This piece links the sliding carriage on a thigh lever to the cuff below it, and sets how low the cuff can sink. Measure from the carriage's middle at the longest setting, on its mounting face; y runs up the thigh.

- Carriage: 30 × 50.7, M3 threads on 23 × 24, 3.5 deep.
- Cuff fork, on the opposite side: M3 threads on 32 × 12.6, centred at y = −130. It is 40 wide and 20 high.
- The lever has end walls with buffers, whose faces are 137 apart. They pass 1 mm off the carriage's mounting face. Between them the carriage must have 75 of travel, ended by 4 mm stops.
- The fitter must be able to raise the lowest position in three steps of 24.

At the shortest lever, swung fully in, 133 N push fore and aft on the thigh, 99 mm inboard of this piece. Worn outdoors and in. 400 a year.

A flat strip does it: 6061-T6, 3.42 thick, 56 wide and 211 long, laser-cut and anodised.

Twist rules. 133 N × 99 mm = 13 N m, which gives 3 × 13,000 / (52 × 3.42²) = 64 MPa beside a 4 mm hole. Over the 71 mm left between carriage and fork at the shortest lever, the plate turns about 3°, which the thigh won't notice. The width helps here and costs no depth.

The stops are M4 screws. 137 less 75 leaves 62, so they stand 29 above and below the carriage's middle. The lower one has four holes at 24 mm steps. The upper one has two, and the carriage a third row of holes one step down, because the shorter settings would otherwise lose more travel. Even so, only the two longest settings keep the full 75; the other two have 51 and 27.

With this thickness an M3 × 6 screw enters the carriage by 2.6 mm, safely short of its 3.5. The fork's screws are countersunk, so their heads don't catch clothing.

The part in FreeCAD (millimetres):

```python
"""Thigh plate. Origin under the carriage's middle, at the longest setting, on the cuff fork's face; the carriage lies on the other face, at z = 3.42."""

import FreeCAD as App
import Part
from FreeCAD import Vector

SIDES = (-1, 1)
CLEAR = {2.5: 2.9, 3: 3.4, 4: 4.5, 5: 5.5}
COUNTERSINK = 6.72
CARRIAGE_HOLES = (23, 24)
SLIDE_STOP_AT = 29
SLIDE_STOP_D = 4
THIGH_STEP, THIGH_SETTINGS = CARRIAGE_HOLES[1], 4
THIGH_PLATE, THIGH_PLATE_WIDTH, THIGH_PLATE_ENDS, CUFF_AT = 3.42, 56, (61, -150), 130
CUFF_FORK_SCREW = (32, 12.6)


def corners_of(width, height, at=(0, 0)):
    return [(at[0] + i * width / 2, at[1] + j * height / 2) for j in SIDES for i in SIDES]


SLIDE_STOPS = [(0, s * SLIDE_STOP_AT) for s in SIDES]
STOP_THREADS = [(x, y - k * THIGH_STEP) for (x, y), count in zip(SLIDE_STOPS, (THIGH_SETTINGS, 2)) for k in range(count)]
CUFF_FORK_SCREWS = corners_of(*CUFF_FORK_SCREW)
CARRIAGE_SCREWS = corners_of(*CARRIAGE_HOLES)
CARRIAGE_SEATS = CARRIAGE_SCREWS + [(x, y - THIGH_STEP) for x, y in CARRIAGE_SCREWS[:2]]


def thigh_plate_blank():
    top, end = THIGH_PLATE_ENDS
    blank = Part.makeBox(THIGH_PLATE_WIDTH, top - end, THIGH_PLATE, Vector(-THIGH_PLATE_WIDTH / 2, end, 0))
    upright = [e for e in blank.Edges if e.BoundBox.ZLength > THIGH_PLATE / 2]
    return blank.makeFillet(8, upright)


def hole(x, y, d):
    return Part.makeCylinder(d / 2, THIGH_PLATE + 2, Vector(x, y, -1))


plate = thigh_plate_blank()
for places, d in ((CARRIAGE_SEATS, CLEAR[3]), (STOP_THREADS, SLIDE_STOP_D)):
    for x, y in places:
        plate = plate.cut(hole(x, y, d))
for x, y in CUFF_FORK_SCREWS:
    plate = plate.cut(hole(x, y - CUFF_AT, CLEAR[3]))
    # 90 degree countersink: as deep as its radius
    sink = Part.makeCone(0, COUNTERSINK / 2, COUNTERSINK / 2, Vector(x, y - CUFF_AT, THIGH_PLATE - COUNTERSINK / 2))
    plate = plate.cut(sink)

result = plate
Part.show(result)
```
